Needed: 1,000 a year of a key that locks a small shaft, a sleeve and a gear hub together, although the keyways differ in width. Distances are from the shaft's axis.

- Shaft: stainless steel 303, 7.98 mm across, with a round-ended seat 3 wide and 10 long, its floor at 2.5 mm.
- Sleeve: a window of the same 3 × 10 mm, outer surface at 5.49 mm.
- Hub: 11 mm bore with a keyway 4 mm wide, open at both ends, its floor at 7.3 mm. It slides on along the axis once the key is in place.
- Torque is 2 N m and reverses all the time in positioning, so there may be no play at the flanks.

A plain parallel key fits only one of the two widths, so this one has a stem and a head. It is C45, with both steps milled from one zero so that they share a centre line, then parted from its carrier and blackened.

The stem is 3.01 mm wide, 0.01 over its seat, and is pressed in. Its 9.9 mm length leaves the ends free. At 3.1 mm high it reaches 5.6 mm from the axis, just past the sleeve, so the head doesn't rest on it.

The head is 4.01 mm wide, 11 long and 1.6 high. It ends at 7.2 mm, leaving 0.1 mm under the keyway's floor for the hub to slide on.

The shaft's flank is loaded hardest: 2 N m at 3.1 mm is 645 N on about 8 mm², or 78 MPa. The key's C45 carries that easily, and so does the shaft's softer 303, which yields at about 200 MPa.

CAD program (FreeCAD, mm):

```python
"""Stepped key. The stem lies in shaft and sleeve, the head in the hub's keyway.

z = 0 is the stem's foot, on the seat's floor 2.5 from the shaft's axis; z points outward.
"""

import FreeCAD as App
import Part
from FreeCAD import Vector

HUB_KEY_W = 4  # DIN 6885
KEY_TIGHT = 0.01  # in shaft, sleeve and hub
KEY_W = 3
KEY_L = 10
KEY_HEAD_L = KEY_L + HUB_KEY_W - KEY_W
KEY_STEM_H = 3.1
KEY_HEAD_H = 1.6


def slot(length, width, height, z=0):
    """Upright prism with round ends, centred on the z axis, its foot at z."""
    r = width / 2
    x = length / 2 - r
    wire = Part.Wire([
        Part.LineSegment(Vector(-x, -r, z), Vector(x, -r, z)).toShape(),
        Part.Arc(Vector(x, -r, z), Vector(x + r, 0, z), Vector(x, r, z)).toShape(),
        Part.LineSegment(Vector(x, r, z), Vector(-x, r, z)).toShape(),
        Part.Arc(Vector(-x, r, z), Vector(-x - r, 0, z), Vector(-x, -r, z)).toShape(),
    ])
    return Part.Face(wire).extrude(Vector(0, 0, height))


stem = slot(KEY_L - 0.1, KEY_W + KEY_TIGHT, KEY_STEM_H)
head = slot(KEY_HEAD_L, HUB_KEY_W + KEY_TIGHT, KEY_HEAD_H, KEY_STEM_H)
key = stem.fuse(head).removeSplitter()

result = key
Part.show(result)
```
